In a robot's shoulder this bracket links the drive that lifts the arm sideways to the round cup that holds the next drive. Origin at the shoulder's centre; y rearward, z up.

- Roll drive: axis along y, 64 mm case from y = −21 to 24. Its seat is at y = −21; the 50 mm nose reaches forward to y = −27, and a link turns at y = −28. Six M3 on a 58 mm circle.
- Cup: axis along z, bore 65, outside 72, upper edge at z = −40. Four M4 countersunk screws come in radially at z = −45.5, at 45° to the axes.
- Inside the cup the second drive ends at z = −58, with plugs on its back. A 3 mm cable goes down to them at about x = 14 (x = −14 in the other arm): y = 26 at z = −24, 22 at z = −42 and 19 at z = −54.

Up to 60 N m acts about x, y or z. That about z comes from the drive in the cup, and can come together with the others. One shape for both arms; 300 a year.

Two drives meet here at right angles with little room between, so the bracket is an upright plate on a round plug, milled as one piece.

- The plate fills the 6 mm between the drive's seat and the end of its nose. Thicker, it would rub on the turning link.
- It is a ring of 34 mm radius on a neck 36 mm wide. Bending the thin way, 60 N m gives 60,000 / 216 = 278 MPa in the plain neck, and about 300 beside the drive's lowest screw. 42CrMo4 takes that with a yield of 750 MPa; aluminium would bend three times as far. The cup's drive twists the neck about z, with 60,000 / (0.299 × 36 × 6²) = 155 MPa of shear. Together with the full bending that counts as √(278² + 3 × 155²) = 386 MPa in the plain neck, about half the yield.
- Fillets of 9 mm widen the neck where it meets the ring.
- The plug is 64.96 mm across and 10 mm high. It centres the cup's bore and takes the four radial M4 screws.
- A rounded opening, 48 by 42 mm, goes through the plug, so cables and plugs of the lower drive can be reached. Its rear corners alone are too round for the cable: at x = 14 they end at y = 21.4, and the cable would run over 2 mm into the rim. So a slot 4 mm wide at x = 14 and another at x = −14 go out to y = 24.5, which clears the cable by 0.5 mm; 4 mm of rim is left behind them.
- The piece is symmetrical and fits either arm.

The model, in CadQuery:

```python
"""Shoulder bracket."""

import cadquery as cq

CLEAR = {2: 2.4, 2.5: 2.9, 3: 3.4, 4: 4.5, 5: 5.5, 6: 6.6, 8: 9.0}  # ISO 273 medium
HEAD = {2: 3.8, 2.5: 4.5, 3: 5.5, 4: 7.0, 5: 8.5, 6: 10.0, 8: 13.0}  # ISO 4762
PLAY = 0.04  # a pilot is this much under its bore
LEAD = 0.4  # lead-in chamfer

case_d = 64
nose_d = 50
plate = 6  # thickness of the frame that it is bolted to
mount_circle = 58
mount_m = 3
ring_r = case_d / 2 + mount_m - 1

JOINT_GAP = 1  # between a frame or a module's nose and the link that turns on it
BOLTS = 6
ARM_ROLL_FACE = -28
CUP_BORE = 65
CUP_TOP = -40

CUP_ANGLES, CUP_BOLT_Z = (45, 135, 225, 315), CUP_TOP - 5.5

ring = ARM_ROLL_FACE + JOINT_GAP, ARM_ROLL_FACE + JOINT_GAP + plate

opening = (
    cq.Workplane("XY", origin=(0, 4, CUP_TOP - 10))
    .rect(48, 42)
    .extrude(10)
    .edges("|Z and <Y").fillet(9)
    .edges("|Z and >Y").fillet(22)
)
# slots for the lower drive's cable, one for either arm
slots = (
    cq.Workplane("XY", origin=(0, 0, CUP_TOP))
    .pushPoints([(-14, 18.5), (14, 18.5)])
    .slot2D(12, 4, 90)
    .extrude(-10)
)
base = (
    cq.Workplane("XY", origin=(0, 0, CUP_TOP - 10))
    .circle((CUP_BORE - PLAY) / 2)
    .extrude(10)
    .cut(opening)
    .cut(slots)
)

# The pilot bore and sunk bolt circle that take a module's case.
seat = (
    cq.Workplane("XZ", origin=(0, ring[1], 0))
    .circle(ring_r)
    .extrude(plate)
    .moveTo(0, CUP_TOP / 2)
    .rect(36, -CUP_TOP)
    .extrude(plate)
    .edges("|Y")
    .edges(cq.selectors.BoxSelector((-20, ring[0] - 1, CUP_TOP + 1), (20, ring[1] + 1, -9)))
    .fillet(9)
    .copyWorkplane(cq.Workplane("XZ", origin=(0, ring[0], 0)))
    .circle(nose_d / 2)
    .cutThruAll()
    .edges(cq.selectors.NearestToPointSelector((0, ring[1], 0)))
    .chamfer(LEAD)
    .polarArray(mount_circle / 2, 30, 360, BOLTS)
    .cboreHole(CLEAR[mount_m], HEAD[mount_m] + 0.6, mount_m + 0.2)
)

bracket = base.union(seat)

cup_hole = (
    cq.Workplane("YZ", origin=(CUP_BORE / 2, 0, CUP_BOLT_Z))
    .circle(4 / 2)
    .extrude(-10)
)
for angle in CUP_ANGLES:
    bracket = bracket.cut(cup_hole.rotate((0, 0, 0), (0, 0, 1), angle))

result = bracket
```
